- Purpose: keep a small plastic filter housing seated in a disk drive once the cover is on.
- The housing weighs about 5 g and stands on three feet. With the first foot as datum, the others are at (−12.8, −24) and (−21.8, −10.5) mm.
- Two feet sit on pegs 2.5 high, which hold the housing sideways.
- Its flat top offers at least 11 × 18 mm round the middle of the three feet. The cover's flat underside lies 1.0 above it.
- The cover is lowered straight down, and nobody can see or reach the housing then.
- Knocks reach 300 g, which lifts the housing with about 15 N.
- Sealed clean air, warm.
- 2,000,000 a year.

A block of soft foam takes up the height errors of housing, base and cover, which a rigid post could not. It is 1.5 thick and squeezed to 1.0, a third of its height, so it still presses when the gap is a few tenths larger.

It measures 10 × 14 and is centred on the middle of the three feet, so each foot gets about the same share of the load. The foam need not resist a 300 g knock fully. Even crushed flat it lets the housing rise by less than 1.0, and the pegs reach 2.5 into the feet.

The foam is self-adhesive and goes on the cover beforehand, so it arrives in place with it. It is cut on a steel-rule die, with 2 mm corners that do not lift easily. Its press force and its set after years in the warm are to be tested.

Ordinary foam will not do in the drive's clean air: its cut edges shed crumbs, and foam and glue give off vapour that settles on the disks. Either can wreck the heads. So the foam is a fine-celled, low-outgassing polyurethane and the glue a low-outgassing acrylic, both free of silicone, and the pads are cleaned after cutting. Their crumbs and vapour are to be tested too.

The part in CadQuery (millimetres):

```python
"""Housing pad. The origin is the middle of its lower face, over the middle of the three feet, not at the first foot."""

import cadquery as cq

# Fine-celled polyurethane foam with acrylic glue, both low-outgassing and free of silicone; cleaned after cutting
FOAM_T = 1.5

result = (
    cq.Workplane("XY")
    .rect(10, 14)
    .extrude(FOAM_T)
    .edges("|Z")
    .fillet(2)
)
```
